- Joins the two levers of one gripping jaw round its pivot pin. The levers' inner faces are 310 mm apart. At the levers' crank pins, 740 mm from the pivot, the links beside them have 0.6 mm of side play.
- The pin is 140 mm in diameter. It runs in bushes in the levers, whose seats are 160 mm; the hub itself must not touch the pin.
- The other jaw's crank swings past between the levers. With the jaws wide open its edge comes within 133 mm of the pin's axis.
- A jaw is loaded with 505 kNm about its pin. If a billet is gripped off centre, one lever takes three quarters of that, and 126 kNm passes through the hub as torsion.
- Six are needed a year, for hot and dirty work.

The passing crank limits the outside to a radius of 133 mm. I take a tube of 240 mm, which leaves 13 mm for weld distortion and scale. The bore is 170 mm: 15 mm clear of the pin all round, and wider than the levers' 160 mm seats, so it doesn't get in the way when those are bored.

The 35 mm wall has a torsional modulus of 2.03 million mm³. At 126 kNm that is 62 MPa, so S355 is enough here.

Nothing on the hub is a running surface, so its outside and bore need no turning. It is a length of thick-walled tube, sawn a few millimetres too long and then faced at both ends to 310 mm, parallel within 0.1 mm. The two faced ends set the distance between the levers, which are welded to it. A saw cut alone won't do: if it runs out by 0.5 mm across the 240 mm, the lever is 1.5 mm off at its crank pin, and pinches the link.

CAD program (build123d, mm):

```python
"""Jaw hub."""

from build123d import *

JAW_HUB_D = 240
JAW_HUB_BORE = 170
LEVER_Z = 155


def round_face(d):
    return Face(Wire.make_circle(d / 2))


def plate(face, t, *holes, windows=()):
    """A flat piece on z = 0, with sets of through holes (diameter, places) and windows."""
    with BuildPart() as part:
        with BuildSketch():
            add(face)
            for d, spots in holes:
                with Locations(*spots):
                    Circle(d / 2, mode=Mode.SUBTRACT)
            for window in windows:
                add(window, mode=Mode.SUBTRACT)
        extrude(amount=t)
    return part.part


def disc(d, bore, t, *holes):
    return plate(round_face(d), t, *([(bore, [(0, 0)])] if bore else []), *holes)


result = disc(JAW_HUB_D, JAW_HUB_BORE, 2 * LEVER_Z)
```
